Please draw the short axle that locks a fork to an eye on a toy car's wing. Along its length, from the middle, it passes 4 mm of eye and then 4 mm of prong each way, 16 mm in all. All the holes are cross-shaped, 4.77 mm across with 1.77 mm slots, and the eye is slit so that it gives a little.

It must stop the fork from turning when the wing bumps a wall (0.025 J at most), stay in by itself, and not stand out at the sides. A child pushes it through in line with three holes, and later gets it out without a tool. Make it for 40,000 pieces a year.

The holes set the section: a cross of 4.8 mm with 1.8 mm arms, 0.03 mm larger than the hole. That light squeeze holds it in without a catch. The length is 15.8 mm, 0.1 short at each side, so neither end stands out.

Acetal slides well, which matters when a child pushes a tight cross through three holes in a row. Both ends have a 0.4 mm chamfer that helps it into each hole.

While the axle is in place, fingers can't start it, as its ends are sunk and its notches lie inside the prongs. The child pushes it with the cross end of one of the car's axle pins, which is 7.5 mm long. Less the 0.1 mm at the near side, that moves the axle 7.4 mm, so 7.3 mm of it stands out at the far side.

A plain cross would be hard to grip once it is half out. A rounded notch, 0.4 mm deep, runs round the arms 6 mm from the middle at each end and gives a fingernail a hold.

The piece is injection moulded in two plates, parted along two of the arms. Cross and notches then release without slides.

The part in FreeCAD (millimetres):

```python
"""Axle."""

import FreeCAD as App
import Part
from FreeCAD import Vector

GRID = 8
AXLE_D = 4.8
AXLE_ARM = 1.8

half = GRID - 0.1
Z = Vector(0, 0, 1)

# round bar with chamfered ends
bar = Part.makeCylinder(AXLE_D / 2, 2 * half, Vector(0, 0, -half))
bar = bar.makeChamfer(0.4, [e for e in bar.Edges if isinstance(e.Curve, Part.Circle)])

# notches for a fingernail
notches = [Part.makeTorus(AXLE_D / 2 + 0.2, 0.6, Vector(0, 0, z)) for z in (-6, 6)]
bar = bar.cut(notches)

# turn the seams of the round faces into the gaps between the arms
bar = bar.rotated(Vector(0, 0, 0), Z, 45)

# the cross of the axle
arm_x = Part.makeBox(GRID, AXLE_ARM, 2 * half, Vector(-GRID / 2, -AXLE_ARM / 2, -half))
arm_y = Part.makeBox(AXLE_ARM, GRID, 2 * half, Vector(-AXLE_ARM / 2, -GRID / 2, -half))
cross = arm_x.fuse(arm_y).removeSplitter()

axle = cross.common(bar).removeSplitter()

result = axle
Part.show(result)
```
